Design the sliding plate of a radiator cap's relief valve. It takes the coil spring's push and holds a thin seal carrier beneath it. Heights are in mm from the carrier's upper face.

- Guide: a fixed tube 14 across with a 17.5 flange at its foot. The flange's top, at 6.11, must catch the plate when the cap is off the neck.
- Coil spring: 19.8 inside, 24 outside, up to 94 N. The plate centres its lower end.
- Carrier: a flat rim from 25 to 36.2 across and 0.46 thick, then an open hollow inward to a central crown 18 across rising to 2.5. It has to be centred and permanently held.
- A rubber seal, 33 across at its back, must still reach the carrier's underside.
- The neck's bore is at least 41.15, and coolant escapes round the plate.
- Hot glycol coolant.
- One per cap, 1,000,000 caps a year.

I make the plate from 0.46 mm stainless 304, drawn in steps and pierced, with a hub in the middle and a rim that is closed at assembly.

The hub does three jobs. Its 18.2 mm bore runs on the guide's 17.5 mm flange and centres the 18 mm crown. Its outside, 19.1 mm, centres the spring. Its top is turned in to a 14.9 mm hole, which clears the tube and hangs on the flange at 6.11 mm.

Under the spring the floor bridges the carrier's hollow, and it lies flat on the carrier from 25 mm across outward. With the load 1.55 mm inside that edge, bending is at most about 94 / (π × 25) × 1.55 × 6 / 0.46² = 53 MPa. Beyond 30 mm it rises 1.25 mm to the rim's rounded top, which gives the thin plate some depth against bending. The rim is 38 mm across, 1.6 mm clear of the neck all round.

It first hangs straight, then is crimped under the carrier to 34.2 mm. That grips 1 mm of the carrier's edge and leaves 0.6 mm round the seal's back. No separate fastener is needed.

The model, in FreeCAD:

```python
"""Valve plate. The bell is its guide, and the retainer is the carrier beneath it. The hub hangs on the bell's flange and centres the spring. Before it is crimped, the rim hangs straight to open_rim."""

import math

import FreeCAD as App
import Part
from FreeCAD import Vector

BELL_T = 0.61
VALVE_TRAVEL = 3  # locking takes up to 1.4, the rest is lift
PLATE_D, PLATE_FLOOR_D, PLATE_RIM_H = 38, 30, 1.5
PLATE_T, CRIMP_D = 0.46, 34.2  # the rim is closed to this under the retainer's flange
HUB_BORE, HUB_HOLE_D = 18.2, 14.9  # slide on the bell's flange and wall
RETAINER_T = 0.46
CROWN_H = 2.5
BEND_R = 0.5  # restruck corners of the small pressings
HUB_H = CROWN_H + VALVE_TRAVEL + BELL_T


def sheet_section(points, t, inside_radii):
    """Half section of a round pressing, from the corners of its underside, listed from the axis outward."""
    p = [Vector(x, 0, z) for x, z in points]
    legs = [(b - a).normalize() for a, b in zip(p, p[1:])]
    normals = [Vector(-d.z, 0, d.x) for d in legs]

    # start, middle and end of each bend, on the underside and on the top
    under, top = [], []
    for corner, d, e, m, n, r in zip(p[1:], legs, legs[1:], normals, normals[1:], inside_radii):
        turns_up = d.x * e.z - d.z * e.x > 0
        radius = r + t if turns_up else r
        to_centre = radius if turns_up else -radius
        setback = radius * math.tan(d.getAngle(e) / 2)
        k = (m + n).normalize()
        start = corner - d * setback
        middle = start + m * to_centre - k * to_centre
        end = corner + e * setback
        under.append((start, middle, end))
        top.append((start + m * t, middle + k * t, end + n * t))

    edges = []
    at = p[0]
    for start, middle, end in under:
        edges += [Part.makeLine(at, start), Part.Arc(start, middle, end).toShape()]
        at = end
    last = p[-1] + normals[-1] * t
    edges += [Part.makeLine(at, p[-1]), Part.makeLine(p[-1], last)]
    at = last
    for start, middle, end in reversed(top):
        edges += [Part.makeLine(at, end), Part.Arc(end, middle, start).toShape()]
        at = start
    first = p[0] + normals[0] * t
    edges += [Part.makeLine(at, first), Part.makeLine(first, p[0])]
    return Part.Face(Part.Wire(edges))


open_rim = 0

r = PLATE_D / 2 - PLATE_T
rim = [(r, -open_rim)] if open_rim else [(r, -RETAINER_T), (CRIMP_D / 2, -RETAINER_T)]
points = [(HUB_HOLE_D / 2, HUB_H), (HUB_BORE / 2, HUB_H), (HUB_BORE / 2, 0), (PLATE_FLOOR_D / 2, 0), (r, PLATE_RIM_H), *rim]
plate = sheet_section(points, PLATE_T, [BEND_R] * 5).revolve(Vector(0, 0, 0), Vector(0, 0, 1), 360)

result = plate
Part.show(result)
```
